- Job: fixed end stop for the waist of a robot arm. A screw head under the turning part strikes it at both ends of travel.
- Datum: the waist's axis; heights from the fixed base's machined top.
- Striker: round head, 24 mm across, on a 142 mm radius, hanging from 48 mm down to 32 mm.
- It sits opposite the block at mid-travel. Working travel is ±170°, and the stop must act just beyond it.
- Base: flat pad from 125 to 157 mm radius, 104 mm long, with two M12 threads 141.5 mm from the axis, measured along the centre line, and 36 mm either side of that line (146 mm radius). Screws are class 12.9.
- Inside: a reducer case of 125 mm radius. Above: the turning casting at 48 mm.
- Load: the motor's peak of 2,450 N m, which is 17.3 kN at the striker.
- Number: 40 a year.

The block is a finger on a foot, laser cut as one outline from 25 mm S235 plate, with two holes drilled through the foot. It spans radii 129 to 154 mm, so it covers the whole striker and clears the reducer by 4 mm.

The finger is 16 mm wide. Contact comes when the centres are 8 + 12 = 20 mm apart, or 8° at 142 mm radius. The waist therefore stops at ±172°, 2° past its travel.

It is 45 mm high, leaving 3 mm under the turning casting and 13 mm of overlap with the head. The force acts about 8.5 mm above the finger's root: 17.3 kN × 8.5 mm over 1,067 mm³ gives 138 MPa. Below that the flanks slope out to 48 mm.

The 96 mm foot spreads the screws 72 mm apart against tipping. An impact at full speed can exceed the motor's torque and has to be tested.

The part in OpenSCAD (millimetres):

```openscad
// Stop block.

$fn = 96;

CLEAR_12 = 13.5;  // ISO 273 medium
BASE_TOP = 222;
TURRET_FLOOR = 270;
STOP_BLOCK = [129, 154];
STOP_BLOCK_HOLES = [[141.5, -36], [141.5, 36]];
FOOT = 16;
eps = 0.01;

half = [[48, 0], [48, FOOT], [24, FOOT], [8, 30], [8, TURRET_FLOOR - BASE_TOP - 3]];
outline = concat(half, [for (i = [len(half) - 1 : -1 : 0]) [-half[i][0], half[i][1]]]);

difference() {
    translate([STOP_BLOCK[0], 0, 0])
        rotate([90, 0, 90])
            linear_extrude(STOP_BLOCK[1] - STOP_BLOCK[0])
                polygon(outline);

    for (spot = STOP_BLOCK_HOLES)
        translate([spot[0], spot[1], -eps])
            cylinder(d = CLEAR_12, h = FOOT + 2 * eps);
}
```
